Cap for a drone's spray tank, opened with a gloved, wet hand at every refill. 1,000 a year.

Datum: the top of the tank's neck. The neck has a 96 mm outside thread of 3 mm pitch, from 1 to 18 mm down, and an 82 mm mouth. Its flange, 106 mm across, starts 19 mm down.

A sponge ring, 82 to 93 mm across and 3 mm thick, seals on the neck's top. It must end up squeezed to 2.1 mm, and stay in the cap when that comes off.

The tank breathes through a bought valve in the cap's middle. It snaps into a 6 mm hole in a 2.4 mm wall, and its 18 mm umbrella covers whatever relief holes you give it. Expect pesticides, fertiliser and sun, and about 2 N m by hand.

Polypropylene stands up to the chemicals and moulds well. Sun turns the plain grade brittle, so it must be a black, UV-stabilised one. An inside thread would need an unscrewing core, which 1,000 caps a year don't pay for. So the cap is moulded over a plain core, and the thread is turned afterwards.

The top is 2.4 mm thick, as the valve wants. The skirt is 18 mm deep, so with the seal squeezed it ends 3 mm above the neck's flange. The thread fills the lower 12 mm: four turns. Above it a relief gives the tool room to run out.

The uppermost 1.5 mm of the bore is a seat 90 mm across, to grip the sponge ring. A step on the core moulds it. At the thread's core size, 92.8 mm, it wouldn't surely keep the ring, which is only 0.2 mm larger. That is less than sponge is cut to, so some rings would drop out or stay on the neck. The 90 mm seat squeezes the ring by 1.5 mm all round, and still by 1 mm if it is cut 1 mm small. With the cap closed, the seat ends 0.6 mm above the neck's top.

Twelve round ribs on the skirt give a wet glove its hold. The 6 mm valve hole has two 2 mm relief holes beside it, at 6 mm radius, well under the umbrella.

CAD program (build123d, mm):

```python
"""Filler cap. z = 0 is the underside of its top, 2.1 mm above the neck's top when the cap is closed."""

import math
from build123d import *

NECK_D = 96
NECK_PITCH = 3
CAP_WALL_T = 2.4
CAP_SKIRT = 18
CAP_GRIPS = 12
CAP_CORE, SEAL_SEAT, VALVE_HOLE = NECK_D - 1.08 * NECK_PITCH, (90, 1.5), 6  # the seat's width and depth
RELIEF_R = 6
RELIEF_HOLE = 2
BOTTOM = (Align.CENTER, Align.CENTER, Align.MIN)


def turned(profile, rounded=(), radius=0.8):
    """A solid of revolution about z from (radius, z) corners, of which some may be rounded."""
    with BuildPart() as solid:
        with BuildSketch(Plane.XZ) as section:
            Polygon(*profile, align=None)
            if rounded:
                fillet([corner for corner in section.vertices() if any(math.dist((corner.X, corner.Y), point) < 1e-4 for point in rounded)], radius)
        revolve(axis=Axis.Z)
    return solid.part


threaded = True

r, core, seat, deep = NECK_D / 2, CAP_CORE / 2, SEAL_SEAT[0] / 2, SEAL_SEAT[1]
# The seat is moulded, and grips the 93 mm sponge ring; the bore below it is turned
bore = [(seat, 0), (seat, -deep), *([(r, -deep), (r, -CAP_SKIRT)] if threaded else [(core - 0.25, -deep), (core - 0.05, -CAP_SKIRT)])]
with BuildPart() as cap:
    add(turned([(0, 0), *bore, (r + CAP_WALL_T + 0.3, -CAP_SKIRT), (r + CAP_WALL_T, CAP_WALL_T - 1), (r + CAP_WALL_T - 1, CAP_WALL_T), (0, CAP_WALL_T)]))
    with Locations((0, 0, -CAP_SKIRT)):
        with PolarLocations(r + CAP_WALL_T, CAP_GRIPS):
            Cone(2.2, 1.8, CAP_SKIRT, align=BOTTOM)
    Cylinder(VALVE_HOLE / 2, CAP_WALL_T, align=BOTTOM, mode=Mode.SUBTRACT)
    with PolarLocations(RELIEF_R, 2):
        Cylinder(RELIEF_HOLE / 2, CAP_WALL_T, align=BOTTOM, mode=Mode.SUBTRACT)

result = cap.part
```
